The front end of an actuator barrel needs a closure that guides the rod's bush, holds its wiper and stops the piston. Positions are from the barrel's front face.

- Barrel: 75 mm square, bore 63 mm, with a 69 mm seat 10 mm deep. Four M8 threads on a 56.5 mm square start 11 mm down.
- Seal to the barrel: O-ring 65 × 2.
- Rod bush: 50 mm outside, 18 mm long, pressed in from inside; its inner end lies 10 mm inside the barrel.
- Wiper: 40 × 50 × 4 mm, pressed in from outside. Rod: 39.9 mm.
- A rubber buffer, 56 mm across, strikes the inner end with up to 8 kN.
- The rod's front end comes back to 17 mm outside the face.
- Workshop dust; 300 a year.

Bush and barrel must share one axis, so I turn the spigot and the bush seat in one chucking, then square and drill the piece on the mill. 6061 is light and strong enough: a full stop puts 2 kN on each M8 screw.

The spigot is 68.95 mm for the 69 mm seat and 9.5 mm long, so the outer face seats first. A 62 mm boss goes on to 10 mm and ends flush with the bush, giving the buffer one flat face. The O-ring groove has a 65.8 mm root, which squeezes the 2 mm cord to 1.6 mm.

Between bush and wiper I leave a lip 2 mm thick with a 41 mm bore. It backs the bush when the buffer strikes and doesn't touch the rod.

Outside, the cap is 14 mm thick, 3 mm short of the rod's end. Seats 8.5 mm deep sink the screw heads and leave 5.5 mm under them.

The model, in build123d:

```python
"""Front cap."""

from build123d import *

EDGE, KEY_EDGE = 0.5, 0.3  # broken edges and lead-ins
CLEAR = {3: 3.4, 4: 4.5, 5: 5.5, 6: 6.6, 8: 9}
BARREL_W = 75
BORE, BARREL_SCREWS = 63, 56.5
SEAT_D = 69
SPIGOT_D, BOSS_D = SEAT_D - 0.05, BORE - 1
ORING_ROOT = 65.8
ORING_GROOVE = 2.7
ORING_Z = 4
CAP_T, CAP_R = 14, 2
CAP_BOSS_L, CAP_SPIGOT_L, CAP_SEAT_D, CAP_SEAT_DEEP = 10, 9.5, 14, 8.5
ROD_D = 40
BUSH_D = 50
BUSH_L = 18
WIPER_D, WIPER_L = 50, 4  # the barrel is vented, so the wiper alone seals the rod
BUSH_END = BUSH_L - CAP_BOSS_L
CAP_OUTSIDE = [(BOSS_D, -CAP_BOSS_L, KEY_EDGE), (BOSS_D, -CAP_SPIGOT_L), (SPIGOT_D, -CAP_SPIGOT_L, EDGE), (SPIGOT_D, 0)]
CAP_INSIDE = [(BUSH_D, -CAP_BOSS_L, EDGE), (BUSH_D, BUSH_END), (ROD_D + 1, BUSH_END), (ROD_D + 1, CAP_T - WIPER_L), (WIPER_D, CAP_T - WIPER_L), (WIPER_D, CAP_T, EDGE)]
SUBTRACT = Mode.SUBTRACT


def chamfered(corners):
    """A closed half section as (radius, z) points, with its chamfers cut."""
    plain = [Vector(c[0] / 2, c[1]) for c in corners]
    points = []
    for k, corner in enumerate(corners):
        sides = (plain[k - 1], plain[(k + 1) % len(plain)])
        points += [plain[k] + (side - plain[k]).normalized() * corner[2] for side in sides] if len(corner) > 2 else [plain[k]]
    return [(p.X, p.Y) for p in points]


def half_section(outside, inside=None):
    """The face that is revolved about z; without an inside it reaches the axis."""
    inside = inside or [(0, outside[0][1]), (0, outside[-1][1])]
    return Face(Wire.make_polygon([(r, 0, z) for r, z in chamfered(outside + inside[::-1])]))


def ring(d, bore, z0, z1, mode=Mode.ADD):
    revolve(half_section([(d, z0), (d, z1)], [(bore, z0), (bore, z1)]), Axis.Z, mode=mode)


def drilled(d, depth):
    """A hole down from each of the current places."""
    Cylinder(d / 2, depth, align=(Align.CENTER, Align.CENTER, Align.MAX), mode=SUBTRACT)


def four(across, up=None, centre=0):
    """The corners of a bolt pattern."""
    return [(i * across / 2, centre + j * (up or across) / 2) for i, j in ((1, 1), (-1, 1), (-1, -1), (1, -1))]


def from_top(points, z):
    return Locations(*[(x, y, z) for x, y in points])


def bore_section(inside):
    """The room of a stepped bore, with the chamfers at its mouths."""
    first, last = inside[0], inside[-1]
    return half_section([(first[0] + 4, first[1] - 1), (first[0] + 4, first[1]), *inside, (last[0] + 4, last[1]), (last[0] + 4, last[1] + 1)])


with BuildPart() as cap:
    with BuildSketch():
        RectangleRounded(BARREL_W, BARREL_W, CAP_R)
    extrude(amount=CAP_T)
    chamfer(cap.edges().group_by(Axis.Z)[-1], EDGE)
    revolve(half_section(CAP_OUTSIDE), Axis.Z)
    revolve(bore_section(CAP_INSIDE), Axis.Z, mode=SUBTRACT)
    ring(SEAT_D, ORING_ROOT, -ORING_Z - ORING_GROOVE, -ORING_Z, SUBTRACT)
    with from_top(four(BARREL_SCREWS), CAP_T):
        drilled(CLEAR[8], CAP_T)
        drilled(CAP_SEAT_D, CAP_SEAT_DEEP)

result = cap.part
```
